- Closes the rod end of a log grapple's hydraulic cylinder, guides the rod, and stops the piston when fully out.
- Datum: the barrel's open end. The barrel is 63 mm inside and 75 mm outside, threaded M68 × 1.5 over its last 14 mm. An undercut and a taper follow the thread; the plain 63 mm bore begins 19.5 mm inside.
- The piston must stop 32 mm inside. A 6 mm oil hole is centred 31 mm inside and must stay open.
- Rod: 35.95 mm.
- Seals as bought: rod seal 36 × 46 × 7, wiper 36 × 44 × 5, O-ring 58.5 × 2.5 with a 1.4 mm back-up ring.
- The rod's eye comes to 14 mm from the barrel's end, and its 6 mm fillet weld round the rod to 8 mm.
- Load: 200 bar, and 62 kN from the piston at its stop.
- A dealer must be able to unscrew it.
- 150 a year.

Ductile iron lets the rod run directly in the gland, so no guide bush is needed. It is turned from cast bar, with grooves and thread in one holding, so that they stay concentric.

The bore is 36.04 mm, with 19 mm of guide before the rod seal. The inner end is turned down to 50 mm over 5 mm, so that oil from the hole can flow round it. The piston lands on this nose: 62 kN / 943 mm² = 66 MPa.

The O-ring's groove is 4.7 mm wide, with the back-up ring on the dry side. It starts 6.5 mm from the inner end, clear of the oil hole.

The thread carries the stop's 62 kN with about 45 MPa of shear. A 6 mm collar seats on the barrel and leaves 8 mm to the eye, and 2 mm to its weld. Two 6 mm holes in its face take a pin spanner.

The part in FreeCAD (millimetres):

```python
"""Gland. Its inner end is at z = 0 and z points out of the barrel, whose open end is at z = 32."""

import FreeCAD as App
import Part
from FreeCAD import Vector

EYE_FLAT = 23
BORE, BARREL_D, ROD_D, STROKE = 63, 75, 36, 218
BASE_T, BASE_SPIGOT, BARREL_L = 10, 4, 286
PISTON_L = 32
GLAND_NOSE, GLAND_NOSE_D, GLAND_COLLAR, GLAND_THREAD, GLAND_PITCH, GLAND_THREAD_L, RELIEF = 5, 50, 6, 68, 1.5, 13, 3.15
GLAND_ORING = (6.5, 4.7, 59)
ROD_SEAL = (19, 8, 46)
WIPER = (5, 44)
SPANNER_R, SPANNER_D, SPANNER_DEEP = 30, 6, 4
BARREL_FROM = EYE_FLAT + BASE_T
GLAND_FROM = BARREL_FROM + BASE_SPIGOT + PISTON_L + STROKE
GLAND_IN = BARREL_FROM + BARREL_L - GLAND_FROM


def turned(profile):
    """A round piece from its half section (radius, z)."""
    points = [Vector(r, 0, z) for r, z in profile]
    face = Part.Face(Part.makePolygon(points + points[:1]))
    return face.revolve(Vector(0, 0, 0), Vector(0, 0, 1), 360)


def thread_root(thread, pitch):
    return thread / 2 - 0.7 * pitch


def grooved(radius, *grooves):
    return [p for start, wide, root in grooves for p in ((radius, start), (root / 2, start), (root / 2, start + wide), (radius, start + wide))]


def gland_profile():
    r, thread, root, end = BORE / 2 - 0.05, GLAND_THREAD / 2, thread_root(GLAND_THREAD, GLAND_PITCH), GLAND_IN + GLAND_COLLAR
    guide, first = ROD_D / 2 + 0.02, GLAND_IN - GLAND_THREAD_L
    return [(guide, 0), (GLAND_NOSE_D / 2, 0), (GLAND_NOSE_D / 2, GLAND_NOSE), (r - 0.5, GLAND_NOSE), (r, GLAND_NOSE + 0.5), *grooved(r, GLAND_ORING), (r, first), (root, first), (thread, first + 0.7 * GLAND_PITCH),
            (thread, GLAND_IN - RELIEF), (root, GLAND_IN - RELIEF), (root, GLAND_IN), (BARREL_D / 2, GLAND_IN), (BARREL_D / 2, end - 1), (BARREL_D / 2 - 1, end),
            (WIPER[1] / 2, end), (WIPER[1] / 2, end - WIPER[0]), (guide, end - WIPER[0]), *grooved(guide, ROD_SEAL)[::-1]]


gland = turned(gland_profile())
for side in (-1, 1):  # for a pin spanner
    gland = gland.cut(Part.makeCylinder(SPANNER_D / 2, SPANNER_DEEP, Vector(0, side * SPANNER_R, GLAND_IN + GLAND_COLLAR - SPANNER_DEEP)))

result = gland
Part.show(result)
```
